- Bottom of a free-standing control console, and the only piece that holds it to the ground.
- The housing is 2 mm steel sheet, 900 mm high. Inside its walls the base measures 416 x 566 mm; three walls are welded to this part, and the one with the door is welded to its neighbours.
- The site supplies M10 floor anchors. A fitter sets and tightens them from inside, through the door in one long side.
- Load: an operator leaning on the desk with 250 N at the top, in either direction.
- Cables enter through a side wall, not here.
- Dry workshop floor. 30 consoles are built each year.

Leaning on the desk makes 250 N x 0.9 m = 225 N m, which the anchors must hold down. Four of them stand 300 mm apart across the short side, so the pair in tension sees at most 225 / 0.3 = 750 N, or 375 N each, even if the console's own weight is ignored. Along the long side they are 440 mm apart and see less.

The plate is 3 mm S235, a step thicker than the 2 mm walls, because the anchors pull on it locally. Each hole lies 58 mm from the nearer long wall and 63 mm from the short one: near enough for the welded walls to stiffen the plate, and far enough in for a spanner.

It is laser-cut to 416 x 566 mm with four 11 mm holes, fits flat between the walls, is welded in and powder coated with the housing. It has no folds, as the welded walls stiffen three of its edges.

The part in FreeCAD (millimetres):

```python
"""Console floor."""

import FreeCAD as App
import Part
from FreeCAD import Vector


def both(v, centre=0):
    return (centre - v, centre + v)


def grid(xs, ys, z=0):
    """Every point with one of these x and y, at height z."""
    return [Vector(x, y, z) for x in xs for y in ys]


CLEAR = {3: 3.4, 4: 4.5, 5: 5.5, 6: 6.6, 8: 9, 10: 11, 12: 13.5, 16: 18, 22: 22.5}
SHEET = 2
CONSOLE_D = 420
CONSOLE_L = 566
CONSOLE_FLOOR_T = 3
CONSOLE_ANCHORS = grid(both(150), both(220))


def drill(shape, points, d, depth):
    return shape.cut([Part.makeCylinder(d / 2, depth, p) for p in points])


def plate(w, d, thickness):
    return Part.makeBox(w, d, thickness, Vector(-w / 2, -d / 2, 0))


floor = plate(CONSOLE_D - 2 * SHEET, CONSOLE_L, CONSOLE_FLOOR_T)
floor = drill(floor, CONSOLE_ANCHORS, CLEAR[10], CONSOLE_FLOOR_T)

result = floor
Part.show(result)
```
